- Moving contact of a toy's quarter-turn switch: it bridges two metal strips when on, and parts them when off.
- Datum: the switch's axis. The strips lie flush in a plastic floor, 3.4 mm wide, centred 6.2 mm to either side.
- Greased dimples with 30° flanks lie 6.2 mm from the axis, two in the strips (on) and two in the floor a quarter turn away (off). They should give the click.
- A fixed 4.9 mm post stands on the axis.
- A coil spring round the post, 5.4 mm inside and 6.6 mm outside, presses down with 2.2 N.
- The rotor's skirt, 13.2 mm inside and 15.6 mm outside, turns the contact through two notches 4.36 mm wide. The contact must be free to rise in them.
- Case walls 8.4 mm from the axis.
- 0.26 A running, 0.7 A briefly; 50,000 a year.

One flat bridge does the whole job: it carries current, clicks and is turned by its ends. It is stamped from 0.4 mm brass, which conducts well and needn't spring, since the coil does that. Nickel protects the contact points.

The bridge is 16 mm long, so its ends reach right through the skirt's notches and still clear the case. Its arms are 4.2 mm wide, with 0.16 mm of play in the notches to slide up and down.

An 8 mm square hub gives the spring a seat round the 5.1 mm bore. In the off position its edges lie 4 mm from the axis, and the strips begin at 4.5 mm.

Two embossed pips, 6.2 mm out, are the only points that touch strips or floor. They are 0.8 mm high and sink 0.25 mm into the dimples, which holds the bridge 0.55 mm above the floor. To leave, they climb the 30° flanks: 2.2 N × tan 30° × 6.2 mm = 8 mN m, before friction.

CAD program (CadQuery, mm):

```python
"""Switch wiper."""

import cadquery as cq

POST = 4.9
TRACK = 6.2
PIP = 0.8
PIP_HIGH = 0.8
WIPER, WIPER_LONG, WIPER_WIDE, WIPER_HUB, WIPER_BORE = 0.4, 16, 4.2, 8, POST + 0.2
WIPER_ROUND = (0.6, 1.5)  # the corners of arms and hub

arms = (
    cq.Workplane("XY")
    .box(WIPER_WIDE, WIPER_LONG, WIPER, centered=(True, True, False))
    .edges("|Z")
    .fillet(WIPER_ROUND[0])
)
hub = (
    cq.Workplane("XY")
    .box(WIPER_HUB, WIPER_HUB, WIPER, centered=(True, True, False))
    .edges("|Z")
    .fillet(WIPER_ROUND[1])
)
bore = cq.Workplane("XY").circle(WIPER_BORE / 2).extrude(WIPER)

pip = cq.Solid.makeCone(
    PIP / 2 + PIP_HIGH, PIP / 2, PIP_HIGH, cq.Vector(0, 0, 0), cq.Vector(0, 0, -1)
)
pips = (
    cq.Workplane("XY")
    .pushPoints([(0, -TRACK), (0, TRACK)])
    .eachpoint(lambda loc: pip.moved(loc))
)

wiper = arms.union(hub).cut(bore).union(pips).cut(pips.translate((0, 0, WIPER)))

result = wiper
```
